A drone's servos and swashplate sit under a cover round the mast, below a rotor that stays in place. Needed: its front half, which must come off forwards while all else stays. 300 a year. Datum: mast axis, z = 0 at the seat, front = -y.
- Seat: Ø106 shoulder, with a Ø101.7 spigot 2 mm high inside it.
- Back half: meets this one at y = 0; from z = 20 up its tongues lie inside this half's edges, 3 mm past the seam.
- Two lamp lenses, 22 mm wide, stand 4 mm above the seat at 240 and 300°, flush with Ø106.
- Fixing: nylon posts at radius 50.7, z = 11.5, at -15 and 195°, for 2.2 mm tapping screws with 4.2 mm heads.
- Inside: servos reach radius 50 up to z = 15; moving links reach radius 40 up to z = 58.
- Above: the rotor's arms pass over the cover's rim, and come down to z = 63.8 as they rock.
- Rain, -28 to 54 °C.

A closed dome could not pass the rotor above it, hence the split, and a half shell with a smooth curve is a natural moulding. Polycarbonate takes knocks in the cold. The wall is 2 mm. It starts at Ø106, stays wide past the servos, then closes to Ø84 at z = 58, just outside the links.

The lenses stand in the way of a straight pull. Their notches are therefore open at the bottom and 4.1 mm high, with sides that lean together upward. The half is lifted 4.5 mm, over lenses and spigot, and drawn off forwards.

Each screw sits in an oblong recess, 16 x 4.6 mm and 0.7 deep, which gives the head a flat seat on the round wall and leaves 1.3 mm under it. Slides in the mould form these seats. The seam leans 0.7° so that it releases from the core. The upper edge also has two small scallops.

CAD program (CadQuery, mm):

```python
"""Front dome half."""

import math
import cadquery as cq

BODY_D = 106
WALL = 2
CLEAR = {2: 2.4, 2.2: 2.5, 2.5: 2.9, 3: 3.4}
DRAFT = 0.7  # degrees, on mouldings
LOWER_BAND_H = 7
LIGHT_ANGLES = (240, 300)
LENS_W = 22
LENS_H = 11
LIGHT_SEAT_R = 46
DOME_CURVE = [(53, 0), (52.6, 19), (51.4, 38), (49.6, 48), (47, 53.8), (44.3, 56.7), (42, 58)]
DOME_SCREW_ANGLES, DOME_SCREW_Z, DOME_SCREW_R = (-15, 195, 90), 11.5, 52.8
RECESS_L, RECESS_W, RECESS_DEPTH, RECESS_DRAFT = 16, 4.6, 0.7, 20  # the oblong seats of the dome's screws
SCALLOP_R, SCALLOP_D, SCALLOP_ANGLES = 43.5, 6, (37, 143, 217, 323)


def polar(r, angle):
    return (r * math.cos(math.radians(angle)), r * math.sin(math.radians(angle)))


def ring_of(r, angles):
    return [polar(r, a) for a in angles]


def radial(angle, r, z):
    """A plane at radius r that looks outward."""
    return cq.Plane(origin=(*polar(r, angle), z), xDir=(0, 0, 1), normal=(*polar(1, angle), 0))


def inset(curve, by):
    """A curve of (r, z) moved to its left."""
    out = []
    for k, (r, z) in enumerate(curve):
        a, b = curve[max(k - 1, 0)], curve[min(k + 1, len(curve) - 1)]
        run = math.dist(a, b)
        out.append((r - by * (b[1] - a[1]) / run, z + by * (b[0] - a[0]) / run))
    return out


def lining(curve, wall):
    """The inside of a shell: level with the outside at its rim, and upright under it at its mouth."""
    inner = inset(curve, wall)
    for k in (0, -1):
        rim = curve[k][0] == max(r for r, _ in curve)
        inner[k] = (curve[k][0] - wall, curve[k][1]) if rim else (curve[k][0], curve[k][1] + math.copysign(wall * 1.1, inner[k][1] - curve[k][1]))
    return inner


def shell_section(curve, wall):
    inner = lining(curve, wall)
    return (
        cq.Workplane("XZ")
        .moveTo(*curve[0])
        .spline(curve[1:], includeCurrent=True)
        .lineTo(*inner[-1])
        .spline(inner[-2::-1], includeCurrent=True)
        .close()
    )


def light_window(angle):
    w, h = LENS_W + 1.1, 2 * (LENS_H - LOWER_BAND_H + 0.1)
    top = w - 2 * h / math.tan(math.radians(86.7))
    return (
        cq.Workplane(radial(angle, LIGHT_SEAT_R, 0))
        .polyline([(-h / 2, -w / 2), (h / 2, -top / 2), (h / 2, top / 2), (-h / 2, w / 2)])
        .close()
    )


def screw_recess(angle):
    return cq.Workplane(radial(angle, DOME_SCREW_R - RECESS_DEPTH, DOME_SCREW_Z)).slot2D(RECESS_L, RECESS_W, 90)


def dome_side():
    """All that lies behind the dome's seam, which leans for the moulds."""
    return (
        cq.Workplane("XY")
        .box(2 * BODY_D, BODY_D, 2 * BODY_D, centered=(True, False, True))
        .rotate((0, 0, 0), (1, 0, 0), -DRAFT)
    )


def make_lower_dome(plain):
    """Both halves as one. plain: as moulded, before the holes are drilled."""
    dome = shell_section(DOME_CURVE, WALL).revolve(360, (0, 0, 0), (0, 1, 0))
    dome = dome.cut(
        cq.Workplane("XY", origin=(0, 0, DOME_CURVE[-1][1] - 8))
        .pushPoints(ring_of(SCALLOP_R, SCALLOP_ANGLES))
        .circle(SCALLOP_D / 2)
        .extrude(10, taper=-1)
    )
    for a in LIGHT_ANGLES:
        dome = dome.cut(light_window(a).extrude(10))
    for a in DOME_SCREW_ANGLES:
        dome = dome.cut(screw_recess(a).extrude(WALL, taper=-RECESS_DRAFT))
    for a in () if plain else DOME_SCREW_ANGLES:
        dome = dome.cut(cq.Workplane(radial(a, BODY_D / 2, DOME_SCREW_Z)).circle(CLEAR[2.2] / 2).extrude(-4))
    return dome


plain = False

result = make_lower_dome(plain).cut(dome_side())
```
